The face of a toy ladybug is a glossy black cap over the nose of its drive capsule, 300,000 a year, and it gets knocked into skirting boards. Taking x toward the tail and z up from the floor, the cap stands at z 11.2 and fits a 2 mm peg at x -17 whose top is at z 17.1; under it are a half-round hump of 4.8 mm radius about z 10.2 over a spinning weight, one of 4.1 mm over the motor behind x -15.3, a block 5.6 mm wide up to z 15.8 from x -14.6 back, and a screw head 2.7 mm across and 1.15 mm high at x -21.25. A soft body closes over its rear and round its foot with a collar of 8 mm radius about x -15.6.

Gloss comes cheapest from the tool, so this is black ABS from a polished cavity, with no paint. The cap is a dome of 7 mm radius on a short skirt, with a 0.9 mm wall. It runs 8.4 mm back from its centre so that the soft body overlaps it and hides the edge.

A flange 0.3 mm wide and 0.6 mm high runs round the foot. The collar sits over it, so a pull on the head does not rest on the peg's glue alone. The soft body is itself only glued to the capsule, though, so the flange spreads the pull over more glue and does not lock the head on. The gate goes on the side of the foot, where the collar covers its scar.

Inside, a boss with a 2.2 mm hole takes the peg with 0.1 mm of glue all round. The rear wall is arched over the motor and the block with 0.2 mm to spare. A notch 3 mm wide clears the screw head.

The boss is kept thin for the sake of the polished crown: a wall of 1 mm, with up to 1.5 mm of solid over the hole, would show as a sink in a dome of 0.9 mm. So the boss is 3.2 mm outside, with a wall of 0.5 mm that its draft brings to 0.55 mm at the dome, about 0.6 of the dome's thickness, the usual limit for a rib. The hole runs up, its end following the dome, until 0.9 mm is left over it. Its lead-in is 0.2 mm, which leaves 0.3 mm of wall at the mouth.

The model, in build123d:

```python
"""Head."""

from functools import cache
from math import radians, tan
from build123d import *

WALL = 1
DRAFT = 1
SLOPE = tan(radians(DRAFT))
LEAD_IN = 0.2  # leaves 0.3 of the boss's wall at the mouth of its hole
PLAY = 0.1  # on each side of what lies in a moulded seat
RIM_Z = 11.2
HEAD_X, HEAD_Z, HEAD_R = -15.6, 12.4, 7
HEAD_REAR = 8.4  # from the crown back under the soft body
HEAD_WALL, HEAD_FLANGE, HEAD_FLANGE_H = 0.9, 0.3, 0.6
SEAM_Z = 10.2  # between tub and lid; the motor's axis lies in it
MOTOR_D = 6
BARREL_R = MOTOR_D / 2 + PLAY  # the lid's room over the can
CUSHION_X = -11.3
CUSHION_L = 4
CUSHION_W = 3
CUSHION_T = 2
CUSHION_SQUEEZE, CUSHION_BULGE = 0.4, 0.3
CUSHION_Z = SEAM_Z + MOTOR_D / 2 - CUSHION_SQUEEZE
SCREW_HEAD_D = 2.7
SCREW_HEAD_H = 1.15
NOSE_SCREW_X = HEAD_X - HEAD_R + SCREW_HEAD_D / 2  # its head lies in a notch of the bug's head, behind the collar
HEAD_SEAT_D = 3
LID_ROUND = 1.3
PEG_D = 2
GLUE_GAP = 0.2
HEAD_PEG_X = -17
HEAD_SOCKET_Z = 15.2
HEAD_SOCKET_WALL = 0.5  # thin, so that the polished crown doesn't sink
MOTOR_AXIS = Axis((0, 0, SEAM_Z), (1, 0, 0))


def drafted(outline, start, end):
    """The outline, laid at z = start, drawn to z = end and narrowing by the draft."""
    plane = Plane((0, 0, start), (1, 0, 0), (0, 0, 1 if end > start else -1))
    with BuildPart() as prism:
        with BuildSketch(plane):
            add(outline if end > start else outline.mirror(Plane.XZ))
        extrude(amount=abs(end - start), taper=DRAFT)
    return prism.part


def rib(xs, ys, root, tip, edge=0.0):
    """A drafted block from z = root to z = tip, where it spans xs and ys; edge rounds all of it but the root."""
    spread = 2 * SLOPE * abs(tip - root)
    with BuildSketch() as outline:
        with Locations((sum(xs) / 2, sum(ys) / 2)):
            Rectangle(abs(xs[1] - xs[0]) + spread, abs(ys[1] - ys[0]) + spread)
    with BuildPart() as block:
        add(drafted(outline.sketch, root, tip))
        if edge:
            fillet(block.edges().filter_by(lambda line: abs(line.center().Z - root) > PLAY), edge)
    return block.part


def post(at, d, root, tip, lead=0.0, flare=0.0, slope=SLOPE):
    """A round boss, peg or cored hole from z = root to z = tip, where it is d across; lead chamfers the tip, flare the root."""
    way, r_root = (1 if tip > root else -1), d / 2 + slope * abs(tip - root)
    foot = [(r_root + flare, root), (r_root, root + way * flare)] if flare else [(r_root, root)]
    crown = [(d / 2, tip - way * lead), (d / 2 - lead, tip)] if lead else [(d / 2, tip)]
    with BuildPart() as turned:
        with BuildSketch(Plane((*at, 0), (1, 0, 0), (0, -1, 0))):
            with BuildLine():
                Polyline((0, root), *foot, *crown, (0, tip), close=True)
            make_face()
        revolve(axis=Axis((*at, 0), (0, 0, 1)))
    return turned.part


def barrel(x0, x1, r, front_round=0.0):
    """The upper half of a cylinder about the motor's axis; its ends are drafted."""
    with BuildPart() as half:
        with BuildSketch(Plane.XY.offset(SEAM_Z)) as section:
            with BuildLine():
                Polyline((x0, 0), (x1, 0), (x1, r), (x0, r), close=True)
            make_face()
            if front_round:
                fillet(section.vertices().group_by(Axis.Y)[-1].sort_by(Axis.X)[0], front_round)
        revolve(axis=MOTOR_AXIS, revolution_arc=180)
        add(rib((x0 + SLOPE * r, x1 - SLOPE * r), (-2 * r, 2 * r), SEAM_Z, SEAM_Z + r + 0.1), mode=Mode.INTERSECT)
    return half.part


def cushion_hump(wall, longer=0.0):
    """The pocket of the motor's pad, larger all round by wall."""
    half_l, half_w = CUSHION_L / 2 + CUSHION_BULGE + wall, CUSHION_W / 2 + CUSHION_BULGE + wall
    return rib((CUSHION_X - half_l, CUSHION_X + half_l + longer), (-half_w, half_w), SEAM_Z, CUSHION_Z + CUSHION_T + wall, LID_ROUND - WALL + wall)


def head_plan(inset=0.0):
    """Half of the head's outline: round in front, longer behind."""
    r, rear = HEAD_R - inset, HEAD_REAR - inset
    with BuildSketch() as plan:
        with BuildLine():
            CenterArc((HEAD_X, 0), r, 90, 90)
            EllipticalCenterArc((HEAD_X, 0), rear, r, start_angle=0, arc_size=90)
            Line((HEAD_X - r, 0), (HEAD_X + rear, 0))
        make_face()
    return plan.sketch


def head_dome(inset=0.0):
    """The head's dome on its short skirt."""
    with BuildPart() as cap:
        with BuildSketch(Plane.XY.offset(HEAD_Z)):
            add(head_plan(inset))
        revolve(axis=Axis((0, 0, HEAD_Z), (1, 0, 0)), revolution_arc=180)
        extrude(cap.faces().filter_by(Plane.XY), amount=HEAD_Z - RIM_Z, dir=(0, 0, -1))
    return cap.part


@cache
def head_form():
    """The head with the flange that the back's collar traps."""
    with BuildPart() as form:
        with BuildSketch(Plane.XY.offset(RIM_Z)):
            add(head_plan(-HEAD_FLANGE))
            mirror(about=Plane.XZ)
        extrude(amount=HEAD_FLANGE_H)
        add(head_dome())
    return form.part


@cache
def head_room():
    """The hollow with the socket for the lid's peg, the arch over the motor and its pad, and the notch over the nose screw."""
    with BuildPart() as boss:  # a tube, so that its hole ends at the dome's inner face
        add(post((HEAD_PEG_X, 0), PEG_D + GLUE_GAP + 2 * HEAD_SOCKET_WALL, HEAD_Z + HEAD_R, HEAD_SOCKET_Z))
        add(post((HEAD_PEG_X, 0), PEG_D + GLUE_GAP, HEAD_SOCKET_Z, HEAD_Z + HEAD_R, flare=LEAD_IN, slope=0), mode=Mode.SUBTRACT)
    with BuildPart() as room:
        add(head_dome(HEAD_WALL))
        add(boss.part, mode=Mode.SUBTRACT)
        add(barrel(HEAD_X, HEAD_X + HEAD_REAR + 1, BARREL_R + WALL + 2 * PLAY))
        add(cushion_hump(WALL + 2 * PLAY, 1))
        add(rib((NOSE_SCREW_X - HEAD_SEAT_D, NOSE_SCREW_X), (-HEAD_SEAT_D / 2, HEAD_SEAT_D / 2), RIM_Z, RIM_Z + SCREW_HEAD_H + PLAY))
        split(bisect_by=Plane.XY.offset(RIM_Z))
    return room.part


with BuildPart() as head:
    add(head_form())
    add(head_room(), mode=Mode.SUBTRACT)

result = head.part
```
